Each tong of a pipe wrench has a hook that is worked by a cylinder. Your part anchors the rear of that cylinder to the tong's round steel post.

Set the origin on the axis of the gripped pipe. The post's axis is 505 mm behind it and 260 mm to the side. The post is 140 mm in diameter and quenched and tempered alloy steel, and is held between two plates 90 mm apart, which end 94 to 112 mm from the post's axis on the pin's side. The cylinder's pin, 30 mm in diameter, is parallel to the post, 193 mm behind it and 185 mm further to the side. The cylinder runs forward from there, within 8° of straight ahead. Its fork has a 41 mm gap, central between the plates, and the gap's bottom is 44 mm from the pin.

Load: 82 kN when the hook closes, 106 kN when it opens against a stop. The quantity is 120 a year, three per wrench.

The pin sits well to the side of the post, so this is a cranked arm in bending, not a simple lug. I flame cut it from 40 mm plate and bore the pin's hole. Such plate can be rolled more than 1 mm too thick, so I face the end round the pin to 40 mm, which leaves 1 mm in the fork.

The arm is 64 mm wide at the pin and keeps that width for 70 mm before it spreads. There 106 kN × 70 mm = 7.4 kN·m, on a modulus of 27,300 mm³, makes 272 MPa. Structural steel would have little left, so I use 42CrMo4, quenched and tempered, which also matches the post for welding. It cracks if it is cut or welded cold, so it is preheated to some 300 °C for both, and stress relieved at 560 °C after welding. The pin presses on its hole with 106 kN / (30 × 40) = 88 MPa.

The end round the pin stays about 32 mm from its centre, clear of the fork's bottom. At the other end a 140 mm hollow fits the post over some 107° of its girth, about 130 mm of weld on each face. The outer corner between the two is rounded at 60 mm.

The weld carries more than the arm: 106 kN × 169 mm to the weld's middle = 17.9 kN·m. Its two arcs have a modulus of 5,600 mm³ for each millimetre of throat, so fillets with a 10 mm throat would see 320 MPa from it. The force itself adds 106 kN / (2 × 131 × 10) = 40 MPa, at 34° to that where the arcs end on the pin's side, which makes 354 MPa and is too much. So I bevel both edges of the hollow at 45°, 19 mm deep. The 2 mm nose between the bevels rests on the post, and is gouged out from the second side once the first is welded. The weld then goes through the full 40 mm, has twice the throat and sees 177 MPa. I weld it to the bare post, as the plates would leave only 25 mm on each side.

The part in CadQuery (millimetres):

```python
"""Tailpiece. The origin is the axis of the gripped pipe, and the post's axis is at POST_AT; x points to the rear, the pin's side is -y, and the lower face is at z = 0."""

import cadquery as cq

CLAMP_PIN = 30
LUG_T = 40
CLAMP_BASE_AT = (698, -445)
POST_AT = (505, -260)
POST_D = 140
BEVEL = 19  # on both edges of the hollow, at 45 degrees; the nose of 2 between them is gouged out for a full weld

x, y = CLAMP_BASE_AT
tail = (
    cq.Workplane("XY")
    .polyline([(520, -322), (x - 32, y + 70), (x - 32, y - 32), (x + 32, y - 32), (x + 32, -285), (530, -205)])
    .close()
    .moveTo(x, y)
    .circle(CLAMP_PIN / 2)
    .extrude(LUG_T)
    .edges(cq.selectors.NearestToPointSelector((x - 32, y + 70, LUG_T / 2)))
    .fillet(15)
    .edges("|Z and <Y")
    .fillet(31)
    .edges(cq.selectors.NearestToPointSelector((x + 32, -285, LUG_T / 2)))
    .fillet(60)
)

# The post's hollow, with its bevels
r = POST_D / 2
hollow = (
    cq.Workplane("XZ", origin=(*POST_AT, 0))
    .polyline([(0, 0), (r + BEVEL, 0), (r, BEVEL), (r, LUG_T - BEVEL), (r + BEVEL, LUG_T), (0, LUG_T)])
    .close()
    .revolve(360, (0, 0, 0), (0, 1, 0))
)

result = tail.cut(hollow)
```
